- Needed: 400 a year, for a small radio-controlled flying wing.
- Job: the moving rear edge of the right wing half, seen from behind with the aircraft on its back, for both pitch and roll.
- Datum: inner end of the hinge line, on the wing's upper face in flight. The hinge line is 207 mm long and ends 2 mm short of a fin. The tips of a 152 mm propeller pass 3 mm inboard of the datum and about 10 mm ahead of it.
- The wing ahead of it is about 10 mm thick at the inner end and 7 mm at the outer. A flexible strip on the upper face joins the two.
- A 1.5 mm thick control horn enters from the underside. Its tongue runs from 59 mm along and 6 mm behind the datum to 71 mm along and 28 mm behind. The last 10 mm of the tongue must pass through the upper face and stand 1.5 mm proud of it, in a plate of 10 x 20 x 1.5 mm that is glued on there.
- Motion: 20° each way in flight, up to 39° at the linkage's limit.
- Load: 15 N mm of air moment about the hinge; the horn is pushed with up to 8.7 N.
- It meets grass in landings.

A light flap that bends on grass and recovers suggests EPP foam, routed from block with its flat upper face down.

It is a plain wedge: 2.5 mm at the rear edge, so that the foam does not tear there, rising at 10° to about 8 mm near the hinge. The depth goes where the horn twists it. The chord, square to the hinge, falls from about 40 mm to 34 mm.

The front edge keeps a 1 mm land at the upper face and then leans back by 30°. With the same bevel on the wing this opens a V of 60°, more than the 39° of travel.

The horn's slit is 1.5 mm wide, to the sheet's own thickness. It stops 2.5 mm short of the upper face, except over its last 10 mm, where it goes through. The foam skin that remains keeps the flap whole ahead of the tab.

The part in build123d (millimetres):

```python
"""Right elevon.

The origin is on the hinge line at the aircraft's middle, 89.6 mm inboard of the brief's datum. X runs outward along the hinge, Y forward,
Z from the upper face in flight (the plain face) toward the underside (the equipment face).
"""

import math
from functools import cache
from build123d import *

LEFT, RIGHT = -1, 1
PLAIN, EQUIPMENT = -1, 1
SPAN = 540
FIN_T = 6
TIP_X = SPAN / 2 - FIN_T
ROOT_CHORD, TIP_CHORD = 220, 170
SWEEP = 180  # of the tip's leading edge behind the nose
WASHOUT = 6  # the tip's leading edge stands so far off the root's plane: 2 degrees
ROOT_FACES = {EQUIPMENT: 10.5, PLAIN: -14.5}
TIP_FACES = {EQUIPMENT: 7.5, PLAIN: -9.5}
SECTION = [(0, 0), (0, 0.62), (0.07, 1.2), (0.38, 1.25), (0.65, 0.56), (1, 0.12)]  # Bezier poles of either face, in shares of chord and height
PROP_D = 152
PROP_ROOM = 3
NOTCH_X = PROP_D / 2 + PROP_ROOM
HINGE_SHARE = 0.78
HINGE_GAP, HINGE_LAND, HINGE_BEVEL = 1, 1, 30
ELEVON_FRONT = (NOTCH_X, TIP_X - 2)  # x of its ends at the hinge
ELEVON_REAR = (86, 250)  # and at the trailing edge
ELEVON_EDGE, ELEVON_WEDGE = 2.5, 10
BLOCK_H = 35
SERVO_X = 103
SPLINE_END = 23
ARM_T = 1.2
ARM_TOP = SPLINE_END + 1.4
ROD_STEP = 4.2
ARM_X = SERVO_X + ARM_TOP - ARM_T / 2
ROD_X = ARM_X - ROD_STEP / 2
SHEET_T = 1.5  # horns and their plates
BALL_Z = 3.35
HORN_X = ROD_X + BALL_Z
HORN_FOOT = (247, 263)
HORN_TONGUE, HORN_SLIT_Z = (HORN_FOOT[0], 272), 2.5  # a stalled servo shears the foam round it by 0.07 MPa, half of what that bears
HORN_TAB = 10  # the tongue's rear end passes through the elevon into a plate


def mix(a, b, share):
    return a + (b - a) * share


def blossom(points, steps):
    """De Casteljau's construction, with a parameter of its own for each step."""
    for t in steps:
        points = [mix(a, b, t) for a, b in zip(points, points[1:])]
    return points[0]


@cache
def parameter(share):
    """The section's parameter at that share of the chord."""
    low, high = 0, 1
    for _ in range(40):
        t = (low + high) / 2
        low, high = (t, high) if blossom([u for u, _ in SECTION], [t] * 5) < share else (low, t)
    return t if 0 < share < 1 else share


def section_poles(x, face):
    out = abs(x) / TIP_X
    chord, high = mix(ROOT_CHORD, TIP_CHORD, out), mix(ROOT_FACES[face], TIP_FACES[face], out)
    return [Vector(x, -SWEEP * out - u * chord, h * high + WASHOUT * out * (1 - u)) for u, h in SECTION]


def skin(x, share, face=EQUIPMENT):
    return blossom(section_poles(x, face), [parameter(share)] * 5)


def hinge_plane(side):
    """X along the hinge, toward the right; Z up from the plain face."""
    root = skin(0, HINGE_SHARE, PLAIN)
    along = (skin(side * TIP_X, HINGE_SHARE, PLAIN) - root).normalized() * side
    return Plane(root, along, along.cross(Vector(0, 0, 1).cross(along)))


def groove():
    """The V groove of the right hinge, in the hinge's own axes."""
    depth = 20
    flare = HINGE_GAP / 2 + depth * math.tan(math.radians(HINGE_BEVEL))
    with BuildPart() as cut:
        with BuildSketch(Plane.YZ.offset(NOTCH_X)):
            half = [(HINGE_GAP / 2, -depth), (HINGE_GAP / 2, HINGE_LAND), (flare, HINGE_LAND + depth)]
            Polygon(*half, *[(-y, z) for y, z in half[::-1]], align=None)
        extrude(amount=TIP_X, dir=(1, 0, 0))
    return cut.part


def on_elevon(x, y):
    """A place in the airframe's plan, in the right hinge's own axes."""
    local = hinge_plane(RIGHT).to_local_coords(Vector(x, y, skin(x, HINGE_SHARE, PLAIN).Z))
    return Vector(local.X, local.Y)


def elevon_corners():
    """Inner front, inner rear, outer rear, outer front."""
    front, rear = ([on_elevon(x, skin(x, share).Y) for x in ends] for ends, share in ((ELEVON_FRONT, HINGE_SHARE), (ELEVON_REAR, 1)))
    return [front[0], *rear, front[1]]


def elevon_top():
    """The sloping face: X along the trailing edge, Y up the slope."""
    inner, outer = elevon_corners()[1:3]
    along = (outer - inner).normalized()
    return Plane(inner + Vector(0, 0, ELEVON_EDGE), along, Vector(0, 0, 1).rotate(Axis((0, 0, 0), along), ELEVON_WEDGE))


def horn_slits():
    """(ends, floor) of the slit for the horn's tongue, and of the one for its tab."""
    front, rear = HORN_TONGUE
    return [([on_elevon(HORN_X, -aft) for aft in (start, rear)], floor) for start, floor in ((front, HORN_SLIT_Z), (rear - HORN_TAB, 0))]


side = RIGHT

with BuildPart() as flap:
    with BuildSketch():
        Polygon(*elevon_corners(), align=None)
    extrude(amount=BLOCK_H)
    split(bisect_by=elevon_top(), keep=Keep.BOTTOM)
    add(groove(), mode=Mode.SUBTRACT)
    for (start, end), floor in horn_slits():
        with BuildSketch(Plane.XY.offset(floor)):
            SlotCenterPoint((start + end) / 2, end, SHEET_T)
        extrude(amount=BLOCK_H, mode=Mode.SUBTRACT)
    if side == LEFT:
        mirror(about=Plane.YZ, mode=Mode.REPLACE)

result = flap.part
```
